Your part holds the upper end of a router's vertical ball screw to the carriage plate. Two angular-contact bearings, each 15 × 35 × 11 mm, sit in it one on top of the other. Their top is height zero. A flat cap, 44 mm square with M4 screws at ±16 mm both ways from the axis, clamps their outer rings from above and must never touch your part.

The carriage plate has a vertical groove 72.1 mm wide and 2 mm deep. Its floor is 30 mm behind the screw's axis, and the 15 mm of aluminium there may be tapped. A moving plate passes 25 mm in front of the axis. Below, the ball nut's screw heads rise to −30 mm. The screw's thrust is 1,400 N running and 2,500 N at peak, up or down. Screws can be driven only from the front, before the moving plate is fitted. Quantity: 60 a year.

The groove locates the block sideways, so it is 72 mm wide, with 0.1 mm of play. From the groove's floor it reaches 52 mm forward and stops 3 mm short of the moving plate. It is milled from 6061 plate and bored.

The 35 mm H7 seat is 21.3 mm deep for a 22 mm pair, so the outer rings stand 0.7 mm out and the cap can't reach the block. A 30 mm bore leaves a 2.5 mm shoulder under the lower ring, on a 4 mm floor. The underside is at −26 mm, clear of the nut.

Two M8 screws, 27 mm either side of the axis, go in from the front through 9 mm holes. Counterbores 14 mm wide and 18 mm deep let M8 × 45 screws reach 11 mm into the plate, whose designer is asked to tap the two holes there M8, right through. The counterbores leave 2 mm of metal at the block's sides, and more toward the seat and the cap's threads. Thrust is held by friction: tightened to 20 N m, two screws at about 13 kN and 0.15 give 3.9 kN. A torque wrench can miss the tension by a quarter, which still leaves 2.9 kN, above the peak of 2.5 kN. M6 screws, at about 9 kN each, would hold 2.7 kN, only 8% above the peak, and 2.0 kN with a quarter lost: the block could slip.

The model, in OpenSCAD:

```openscad
// Fixed bearing block. z is the height on the machine: the bearings' top, the brief's height zero, lies at z = 1334.

$fn = 96;
EPS = 0.01;

CLEAR_8 = 9;  // ISO 273, medium
SINK_8 = 14;  // counterbore for ISO 4762
PITCH_4 = 0.7;
LEAD_IN = 0.3;

RAIL_20_BLOCK_H = 30;
BEAM_TUBE = [150, 250, 8, 12];
BEAM_Y = -275;
BEAM_FRONT = BEAM_Y - BEAM_TUBE[0] / 2;
X_SEAT = [10, 25];
X_RAIL_Y = BEAM_FRONT - X_SEAT[0];
CARRIAGE_Y = X_RAIL_Y - RAIL_20_BLOCK_H;
CARRIAGE_WEB = 17;
CHANNEL_Y = CARRIAGE_Y - CARRIAGE_WEB;
REGISTER = 2;
SCREW_Y = -435;
FIXED_Z = [1308, 1334];
BEARING_BLOCK = [72, 52];
BLOCK_SCREW_X = [-27, 27];
BEARING_BLOCK_SINK = 18;
BLOCK_SOLE_Y = CHANNEL_Y + REGISTER;
FIXED_BEARING = [15, 35, 11];
BEARING_CAP_SCREWS = [for (x = [-16, 16], y = [-16, 16]) [x, y]];
BEARING_NIP = 0.7;


// A hole that goes down from the origin.
module hole(d, depth) {
    translate([0, 0, -depth])
        cylinder(d = d, h = depth + EPS);
}

// A bored seat with its lead-in.
module seat(d, depth) {
    hole(d, depth);
    translate([0, 0, -LEAD_IN])
        cylinder(r1 = d / 2, r2 = d / 2 + LEAD_IN + EPS, h = LEAD_IN + EPS);
}

module sunk_hole(clear, sink_d, depth, sink) {
    hole(clear, depth + EPS);
    hole(sink_d, sink);
}

// A blind thread, with the tap drill three pitches deeper.
module tapped(m, pitch, depth) {
    hole(m, depth);
    hole(m - pitch, depth + 3 * pitch);
}

// Built on the screw's axis; its sole lies toward +y. The outer rings stand out by nip, for the cap to clamp them.
module bearing_block(span, bearing, depth, nip = 0) {
    sole = BLOCK_SOLE_Y - SCREW_Y;
    front = sole - BEARING_BLOCK[1];
    height = span[1] - nip - span[0];

    difference() {
        translate([-BEARING_BLOCK[0] / 2, front, span[0]])
            cube([BEARING_BLOCK[0], BEARING_BLOCK[1], height]);

        translate([0, 0, span[1] - nip]) {
            seat(bearing[1], depth - nip);  // H7
            hole(bearing[1] - 5, height + EPS);
        }

        for (x = BLOCK_SCREW_X)
            translate([x, front, (span[0] + span[1]) / 2])
                rotate([90, 0, 0])
                    sunk_hole(CLEAR_8, SINK_8, BEARING_BLOCK[1], BEARING_BLOCK_SINK);
    }
}


difference() {
    bearing_block(FIXED_Z, FIXED_BEARING, 2 * FIXED_BEARING[2], BEARING_NIP);

    for (p = BEARING_CAP_SCREWS)
        translate([p[0], p[1], FIXED_Z[1] - BEARING_NIP])
            tapped(4, PITCH_4, 10);
}
```
